The robot's eyes are pictures on a turning drum, and this mask frames them so that the child sees one pair at a time. Take the drum's axis as datum, forward positive.

The drum has two white bands, 54 mm in diameter, from 13 to 39 mm each side of the middle. Each carries four pictures, a quarter turn apart, about 20 wide and 25 high. Fingers must not reach the gap between mask and drum's ends. The mask fills an opening of about 98 × 50 mm in a curved face shell of 1.5 mm wall, whose surface lies about 44 mm forward at the middle. Behind the shell, bosses end 26.1 mm forward of the axis and 53.5 mm each side of the middle, level with it; 2.2 mm screws come from the rear.

It will be chewed, dropped and pulled with 70 N. Yearly need: 40,000.

A flat frame in the face would leave the drum some 16 mm behind it, and neighbouring pictures would show at an angle. So each window is a short tunnel that runs back to 1 mm from the drum. At the bottom it is about 20 × 25 mm, one picture, and it flares by 8° a side, which also lets the mould draw forward.

PP, injection moulded, stands chewing and drops. The mask is hollow from behind with a 1.5 mm wall. It stands 1 mm proud of the face and has its front edges rounded to 2.5 mm; the hollow's corners behind them are sharp, so the wall thins to about 1.1 mm there. They must be rounded to 1 mm, which brings the wall back to 1.5 mm and leaves no notch for a drop to crack. Its outline leaves 0.3 mm to the opening.

A tab on each side, 2.1 mm thick and 14 high, lies behind the face shell on its boss. A pull therefore draws the tabs against the bosses, and the screws aren't what stops the mask coming out forward. The gate is on a tab, out of sight.

The part in CadQuery (millimetres):

```python
"""Goggles. A hollow mask with two deep windows, which end 1 mm off the drum, and a screw tab on each side.

The drum's axis runs along x at y = 0, z = EYE_Z; forward is -y, and the seam of the head is the plane y = 0.
"""

import math
import cadquery as cq

WALL = 1.5  # of all shells
DRAFT = 1
SLOPE = math.tan(math.radians(DRAFT))
EYE_Z = 255
SMALL_CLEAR_D = 2.5
HEAD_W = 127
SKULL_HALF = [(15, 205, 298.8, 43.5, 33, 3), (28, 207.8, 297.7, 42.3, 32.7, 3), (43, 214.5, 294, 39.3, 31.7, 2.9), (51, 219.5, 290.3, 36.2, 30, 2.8),
              (57, 224.3, 286, 32.3, 27.8, 2.6), (61.5, 229.5, 280.7, 27, 24.7, 2.3), (HEAD_W / 2, 233.5, 276.5, 22, 21.5, 2.1)]
SKULL = [*((-x, *rest) for x, *rest in SKULL_HALF[::-1]), (0, 204, 299.2, 44, 33, 3), *SKULL_HALF]  # along x
GOGGLES_HALF = [(7, -12.3, 4), (13, -24.8, 12), (45.5, -21, 15), (49, 0.5, 45), (46, 21, 14), (17, 26, 11), (7, 15.2, 2.5)]  # from the eye axis
GOGGLES_PROUD = 1
GOGGLES_EDGE = 2.5
GOGGLES_Y, GOGGLES_SCREW_X, TAB_T, TAB_W = -24, 53.5, 2.1, 14
EYE_X, EYE_W, EYE_H, EYE_R, EYE_FLARE = 26, 20, 25, 7, 8  # a window at its bottom, and the degrees by which it opens
DRUM_D = 54
BAND_W = 26


def running(steps):
    """The distance from the start to each end of the steps."""
    run = [0]
    for step in steps:
        run.append(run[-1] + step)
    return run


def step_at(run, s):
    """The index of the step that holds the distance s."""
    return min(sum(v <= s for v in run), len(run) - 1) - 1


def smooth(rows, count):
    """So many rows at even steps, on curves that pass through the given ones."""
    steps = [math.hypot(b[0] - a[0], max(abs(v - u) for u, v in zip(a[1:4], b[1:4]))) for a, b in zip(rows, rows[1:])]
    rates = [[(v - u) / h for u, v in zip(a, b)] for a, b, h in zip(rows, rows[1:], steps)]
    blend = lambda p, q, g, h: math.copysign(min(abs(v := (p * h + q * g) / (g + h)), 2.5 * abs(p), 2.5 * abs(q)), v)
    slopes = [rates[0], *([blend(p, q, g, h) for p, q in zip(a, b)] for a, b, g, h in zip(rates, rates[1:], steps, steps[1:])), rates[-1]]
    run, out = running(steps), []
    for i in range(count):
        s = run[-1] * i / (count - 1)
        k = step_at(run, s)
        t, h = (s - run[k]) / steps[k], steps[k]
        out.append([(1 + 2 * t) * (1 - t) ** 2 * a + t * (1 - t) ** 2 * h * p + t * t * (3 - 2 * t) * b + t * t * (t - 1) * h * q
                    for a, b, p, q in zip(rows[k], rows[k + 1], slopes[k], slopes[k + 1])])
    return out


def rolled(rows, inset, ends):
    """The rows that a ball of radius inset leaves as it rolls inside the given ones (outside, if negative), cut short by ends."""
    fine, out, way = smooth(rows, 900), [], math.copysign(1, inset)
    first, last = rows[0][0] + ends, rows[-1][0] - ends
    for k in range(31):
        s = first + (last - first) * (1 - math.cos(math.pi * k / 30)) / 2
        near = [(r, math.sqrt(inset ** 2 - (r[0] - s) ** 2)) for r in fine if abs(r[0] - s) < abs(inset)]
        edges = [sign * way * min(sign * way * r[i] - lift for r, lift in near) for i, sign in ((1, -1), (2, 1), (3, 1))]
        out.append([s, *edges, max(near, key=lambda pair: pair[1])[0][4]])
    return out


def section(row, past, tilt):
    """Half a superellipse in front of the seam; it leans in by the draft and starts a little past the seam."""
    station, low, high, depth, power = row
    half, depth, lean = (high - low) / 2, depth + past, 1.3 * SLOPE

    def point(across, out):
        across, out = (low + high) / 2 + across, out - past
        return cq.Vector(station + tilt * out, -out, across)

    turns = [k * math.pi / 400 for k in range(401)]
    rise = [depth * math.sin(t) ** (2 / power) if 0 < k < 400 else 0 for k, t in enumerate(turns)]
    fine = [point((half - lean * (r - past)) * math.copysign(abs(math.cos(t)) ** (2 / power), math.cos(t)), r) for t, r in zip(turns, rise)]
    run = running((b - a).Length for a, b in zip(fine, fine[1:]))
    points = [fine[0]]
    for k in range(1, 12):
        s = run[-1] * k / 12
        i = step_at(run, s)
        points.append(fine[i] + (fine[i + 1] - fine[i]) * ((s - run[i]) / (run[i + 1] - run[i])))
    points.append(fine[-1])
    ways = [(point(-lean, way) - point(0, 0)).normalized() * (run[-1] / 12) for way in (1, -1)]
    curve = cq.Edge.makeSpline(points, tangents=ways, parameters=list(range(13)), scale=False)
    return cq.Wire.assembleEdges([curve, cq.Edge.makeLine(points[-1], points[0])])


def sculpt(rows, inset, past=0.5):
    """The front half of a smooth body, lofted through its rows along x; its flat ends have draft too."""
    middle, reach = (rows[0][0] + rows[-1][0]) / 2, (rows[-1][0] - rows[0][0]) / 2
    rows = [(*r[:4], r[5]) for r in rows]
    rows = smooth(rolled(rows, inset, max(inset, 0)), 25)
    return cq.Solid.makeLoft([section(r, past + 0.11 * inset, 0.7 * SLOPE * (middle - r[0]) / reach) for r in rows])


def outline(corners, inset=0):
    """A closed wire through corners (u, v, radius), drawn in by inset all round."""
    points = [cq.Vector(*c[:2]) for c in corners]
    hand = math.copysign(1, sum(a.cross(b).z for a, b in zip(points, points[1:] + points[:1])))
    bends = []
    for before, at, after, corner in zip(points[-1:] + points, points, points[1:] + points[:1], corners):
        into, out = (at - before).normalized(), (after - at).normalized()
        turn = math.atan2(into.cross(out).z, into.dot(out))
        at = at + cq.Vector(0, 0, hand).cross(into + out).normalized() * (inset / math.cos(turn / 2))
        radius = max(corner[2] - inset * math.copysign(1, turn * hand), 0.3)
        leg = radius * abs(math.tan(turn / 2))
        bends.append((at - into * leg, at + (out - into).normalized() * (radius * (1 / math.cos(turn / 2) - 1)), at + out * leg))
    edges = []
    for bend, following in zip(bends, bends[1:] + bends[:1]):
        edges.append(cq.Edge.makeThreePointArc(*bend))
        edges.append(cq.Edge.makeLine(bend[2], following[0]))
    return cq.Wire.assembleEdges(edges)


def drafted(corners, start, end, inset=0, draft=DRAFT):
    """An outline (x, z) drawn along y from start, where it has its size, to end, where the draft has made it smaller."""
    narrowing = abs(end - start) * math.tan(math.radians(draft))
    wires = [outline(corners, by).moved(cq.Location(cq.Plane.named("XZ", (0, y, 0))))
             for y, by in ((start, inset), (end, inset + narrowing))]
    return cq.Solid.makeLoft(wires, True)


def frame(u0, u1, v0, v1, radius=0):
    return [(u0, v0, radius), (u1, v0, radius), (u1, v1, radius), (u0, v1, radius)]


def flipped(corners):
    return [(-u, v, radius) for u, v, radius in corners[::-1]]


def moved(corners, du, dv):
    return [(u + du, v + dv, radius) for u, v, radius in corners]


def both_sides(corners):
    return corners + flipped(corners)


def goggles_outline(inset, start):
    return drafted(moved(both_sides(GOGGLES_HALF), 0, EYE_Z), start, -50, inset - 0.3 + (start - GOGGLES_Y) * -SLOPE)


def goggles_skin(inset=0):
    """The goggles as a solid, or the room that lies inset under their outside and is open to the back."""
    skin = cq.Workplane(obj=sculpt(SKULL, inset - GOGGLES_PROUD)).intersect(
        cq.Workplane(obj=goggles_outline(inset, GOGGLES_Y + inset)))
    for x in (-EYE_X, EYE_X):
        window = frame(x - EYE_W / 2, x + EYE_W / 2, EYE_Z - EYE_H / 2, EYE_Z + EYE_H / 2, EYE_R)
        skin = skin.cut(cq.Workplane(obj=drafted(window, GOGGLES_Y + 4, -50, 0.9 - inset, -EYE_FLARE)))
    return skin


goggles = goggles_skin().faces("<Y").edges().fillet(GOGGLES_EDGE)

tab = frame(GOGGLES_SCREW_X - 8, GOGGLES_SCREW_X + 3.2, EYE_Z - TAB_W / 2, EYE_Z + TAB_W / 2, 2.5)
for corners in (tab, flipped(tab)):
    goggles = goggles.union(cq.Workplane(obj=drafted(corners, GOGGLES_Y, GOGGLES_Y - TAB_T)))

goggles = goggles.cut(goggles_skin(WALL))

for sign in (-1, 1):
    drum = (
        cq.Workplane("YZ", origin=(sign * EYE_X - BAND_W / 2 - 1, 0, EYE_Z))
        .circle((DRUM_D + 2) / 2)
        .extrude(BAND_W + 2)
    )
    screw = (
        cq.Workplane("XZ", origin=(sign * GOGGLES_SCREW_X, GOGGLES_Y + 1, EYE_Z))
        .circle(SMALL_CLEAR_D / 2)
        .extrude(4)
    )
    goggles = goggles.cut(drum).cut(screw)

result = goggles
```
